A 1.5 kW servo motor sticks out of the end of a robot's shoulder and needs a cover against welding dust and splashes. Datum is the motor's axis and the shoulder's end face.

The face is a circle of R95.5 that runs out into a tail. The tail's tip, R41.5, is centred 54 mm behind and 100 below the axis. An upright line joins it to the circle behind, and a hollow arc of R27.5 in front. The opening in the face is Ø172. Three M6 threads lie at R86.5, at 62, 180 and 335°, counted from the rearward level upward. Each has a boss of R8 round it, which stands into the opening. A 1 mm gasket goes between.

The motor's body measures Ø135 over its corners and stands out 44 mm. Its plug sockets reach 76 from the axis and stand out 36. The Ø84 encoder stands out 84.

The cover carries no load beyond knocks and comes off for service. It should match the painted castings around it. Quantity: 200 a year.

The outline is a teardrop, not a plain drum, so that it meets the shoulder's face without a ledge. That shape, at this number, suits a sand casting in A356, milled only at the joint and screws, then painted.

The wall is 4 mm thick and drafted by 1.1° to leave the sand. The cover is 93 mm deep. Inside, the end lies 89 from the joint, which with the squeezed gasket leaves almost 6 mm behind the encoder. The sockets have at least 14 mm to the wall.

Only the slim encoder fills the outer third. From 60 mm out, the side therefore slopes in from about R94 to R68, which takes away the corner that would catch knocks.

The M6 screws sit in round-ended slots, open outward, so that the pattern still draws and a key reaches in. Their Ø14 spot faces lie 12 mm above the joint, on solid metal. The screws stay short and their heads stay inside the outline.

The model, in FreeCAD:

```python
"""Shoulder cover. The motor's axis is y, x points rearward and z up. The shoulder's end face lies at y = -80, and the cover runs from there toward -y."""

import math
import FreeCAD as App
import Part
from FreeCAD import Vector

X, Y, Z = Vector(1, 0, 0), Vector(0, 1, 0), Vector(0, 0, 1)
DRAFT = 1.1  # degrees on cast walls
SLOPE = math.tan(math.radians(DRAFT))
CLEAR = {6: 6.6}
SPOT_FACE = 2  # under the screws of the cast covers
BARREL_Y = (-80, 112)
TAIL_AT, TAIL_NOTCH = (54, -100), 123  # centre of the tail's tip; distance of the centre of its hollow flank
R, KNEE, END, END_R, WALL = 95.5, -140, -173, 68, 4
SEAT, PCD, ANGLES, POCKET, SPOT = -92, 173, (180, 62, 335), 9, 14


def polar(r, angle):
    return r * math.cos(math.radians(angle)), r * math.sin(math.radians(angle))


def arc(a, b, c):
    return Part.Arc(a, b, c).toShape()


def line(a, b):
    return Part.LineSegment(a, b).toShape()


def teardrop(r, y=0):
    """The outline of the shoulder cover about the motor's axis: a circle that runs out into a tail."""
    tip, tip_r, flank_r = Vector(TAIL_AT[0], y, TAIL_AT[1]), r - TAIL_AT[0], TAIL_NOTCH - r
    centre, span = Vector(0, y, 0), math.hypot(*TAIL_AT)
    turn = math.acos((TAIL_NOTCH ** 2 + span ** 2 - (tip_r + flank_r) ** 2) / (2 * TAIL_NOTCH * span))
    angle = math.atan2(TAIL_AT[1], TAIL_AT[0]) - turn
    notch = Vector(TAIL_NOTCH * math.cos(angle), y, TAIL_NOTCH * math.sin(angle))
    a = centre + (notch - centre).normalize() * r
    b = tip + (notch - tip).normalize() * tip_r
    middle = notch + ((a + b) * 0.5 - notch).normalize() * flank_r
    return Part.Wire([arc(centre + X * r, centre + Z * r, a),
                      arc(a, middle, b),
                      arc(b, tip - Z * tip_r, tip + X * tip_r),
                      line(tip + X * tip_r, centre + X * r)])


def screw_slot(at, outward, along, r, length, flare=0.0):
    """A round-ended slot from a screw's seat, open outward; it widens by flare along its length."""
    side = along.cross(outward)

    def outline(radius, lift):
        def point(u, v):
            return at + along * lift + outward * u + side * v

        return Part.Wire([arc(point(0, radius), point(-radius, 0), point(0, -radius)),
                          line(point(0, -radius), point(40, -radius)),
                          line(point(40, -radius), point(40, radius)),
                          line(point(40, radius), point(0, radius))])

    return Part.makeLoft([outline(r, 0), outline(r + flare, length)], True, True)


def cover_body(mouth, inset):
    """A motor cover along -y: a drafted wall, a chamfer and a flat end."""
    knee_r = R - SLOPE * (mouth - KNEE)
    rows = [(R - inset, mouth), (knee_r - inset, KNEE + 0.4 * inset), (END_R - 0.4 * inset, END + inset)]
    return Part.makeLoft([teardrop(r, y) for r, y in rows], True, True)


def cover_slots(screws, r, y):
    length = y - END + 2
    return [screw_slot(Vector(m.x, y, m.z), Vector(m.x, 0, m.z).normalize(), Y * -1, r, length, length * SLOPE) for m in screws]


screws = [Vector(x, SEAT, z) for x, z in (polar(PCD / 2, angle) for angle in ANGLES)]

outside = cover_body(BARREL_Y[0], 0).cut(cover_slots(screws, POCKET, SEAT - SPOT_FACE))
room = cover_body(BARREL_Y[0], WALL).cut(cover_slots(screws, POCKET + WALL, BARREL_Y[0] + 1))
cover = outside.cut(room)

for m in screws:
    start = m - Y * SPOT_FACE
    cover = cover.cut(Part.makeCylinder(SPOT / 2, SPOT_FACE, start, Y))
    cover = cover.cut(Part.makeCylinder(CLEAR[6] / 2, BARREL_Y[0] - start.y, start, Y))

result = cover.removeSplitter()
Part.show(result)
```
